A swinging arm turns crates on a belt, and this shaft joins the arm to its rotary air actuator; 25 a year. Heights count from the top of a bearing block. The block is 50 mm deep and has a 20 mm plain bush at each end. The arm is 12 mm plate with a 20.2 mm hole, and its underside runs 1.5 mm above the block. The actuator sits under the block, down to −130. Its 20 mm hollow hub takes a 6 x 6 x 50 key centred at −92, and a set screw at −135. The shaft swings 90° at 130°/s with up to 12 N m, and a held crate can press it sideways with 1 kN at the arm.

Bushes and hub all have a 20 mm bore, so a plain length of ground h7 bar fits them with no turning. It is sawn to 154 mm, and a keyway is milled 6 wide, 3.5 deep and 50 long.

Stresses are low: 12 N m gives 8 MPa of torsion, and 1 kN at about 13 mm from the upper bush gives 17 MPa of bending. S235 is enough, and it welds readily to the arm, which a harder shaft steel would not.

The top end stops at +12, which is 1.5 mm below the arm's upper face, so the weld has a recess to lie in. The lower end reaches −142, beyond the set screw. Both ends have 0.5 mm lead-ins, to spare the bushes' lining.

CAD program (build123d, mm):

```python
"""Turner shaft."""

from build123d import *

IDLER_W = 40
ROD_D, SHAFT_D, HOIST_SHAFT_D, LEAD_IN = 20, 25, 45, 0.5
KEYS = {ROD_D: (6, 6, 3.5), SHAFT_D: (8, 7, 4), HOIST_SHAFT_D: (14, 9, 5.5)}  # DIN 6885 A: width, height, depth in the shaft
WHEEL_KEYS, GEAR_KEYS = {SHAFT_D: 32, HOIST_SHAFT_D: 50}, {ROD_D: 50, SHAFT_D: 80, HOIST_SHAFT_D: 140}  # their lengths
KEY_SHIFT = 12
WORM_REACH = 100  # on other shafts: from a frame's wall to the middle of the worm gear
CHAIN_Y = 1006
HOIST_MOTOR_Y = -780
CHEEK_Y = 838
PLATE_BELT_Y = 764
TABLE_Y = 1098
INFEED_GAP = 840
INFEED_T = 5
TURNER_T, TURNER_BLOCK_H, ACTUATOR_H, ACTUATOR_HUB = 12, 50, 80, (32, 38)  # the hub's diameter and half its length
ACTUATOR_Z = -TURNER_BLOCK_H - ACTUATOR_H + ACTUATOR_HUB[1]
PUSH_BELT_Y = 1056
PUSH_MOTOR_Y = -918
STRANDS = (-530, 0, 530)
STRAND_T = 4
BEARING_PAD_T = 12
STRAND_OUT = STRANDS[-1] + IDLER_W / 2 + STRAND_T + BEARING_PAD_T


def across(axis, level):
    return {"X": Plane.YZ.offset(level), "Y": Plane.XZ.offset(-level), "Z": Plane.XY.offset(level)}[axis]


def both(length):
    return -length / 2, length / 2


def prism(sketch, axis, span, mode=Mode.ADD):
    """Extrudes a sketch along an axis, from one level to another."""
    extrude(across(axis, min(span)) * sketch, abs(span[1] - span[0]), dir=getattr(Axis, axis).direction, mode=mode)


def rounds(axis, d, span, points=((0, 0),), mode=Mode.ADD):
    with BuildSketch() as sketch:
        with Locations(*points):
            Circle(d / 2)
    prism(sketch.sketch, axis, span, mode)


def slots(axis, d, length, points, angle=0, span=(-4000, 4000)):
    with BuildSketch() as sketch:
        with Locations(*points):
            SlotCenterToCenter(length, d, rotation=angle)
    prism(sketch.sketch, axis, span, Mode.SUBTRACT)


CONV_MOTOR_Y = STRANDS[-1] - IDLER_W / 2 - STRAND_T - WORM_REACH
INFEED_OUT = INFEED_GAP / 2 + INFEED_T
SHAFTS = {
    "Hoist shaft": (HOIST_SHAFT_D, both(2 * CHAIN_Y + 40), both(2 * (CHAIN_Y - KEY_SHIFT)), [HOIST_MOTOR_Y]),
    "Plate shaft": (SHAFT_D, (-CHEEK_Y - 40, CHEEK_Y + 160), both(2 * (PLATE_BELT_Y - KEY_SHIFT)), [CHEEK_Y + WORM_REACH]),
    "Pusher shaft": (SHAFT_D, both(2 * TABLE_Y + 80), both(2 * (PUSH_BELT_Y - KEY_SHIFT)), [PUSH_MOTOR_Y]),
    "Conveyor shaft": (SHAFT_D, both(2 * STRAND_OUT + 80), STRANDS, [CONV_MOTOR_Y]),
    "Drive drum shaft": (SHAFT_D, (-INFEED_OUT - 158, INFEED_OUT + 40), (), [-INFEED_OUT - WORM_REACH]),
    "Idle drum shaft": (SHAFT_D, both(2 * INFEED_OUT + 80), (), ()),
    "Turner shaft": (ROD_D, (-TURNER_BLOCK_H - ACTUATOR_H - 12, TURNER_T), (), [ACTUATOR_Z]),
}


def keyways(name):
    """Each one's middle and length."""
    d, _, wheels, gears = SHAFTS[name]
    return sorted([(z, WHEEL_KEYS[d]) for z in wheels] + [(z, GEAR_KEYS[d]) for z in gears])


name = "Turner shaft"

d, ends = SHAFTS[name][:2]
width, _, depth = KEYS[d]
with BuildPart() as part:
    rounds("Z", d, ends)
    chamfer(part.edges().filter_by(GeomType.CIRCLE), LEAD_IN)
    for z, length in keyways(name):
        slots("X", width, length - width, [(0, z)], 90, (d / 2 - depth, d))  # DIN 6885 keyway

result = part.part
```
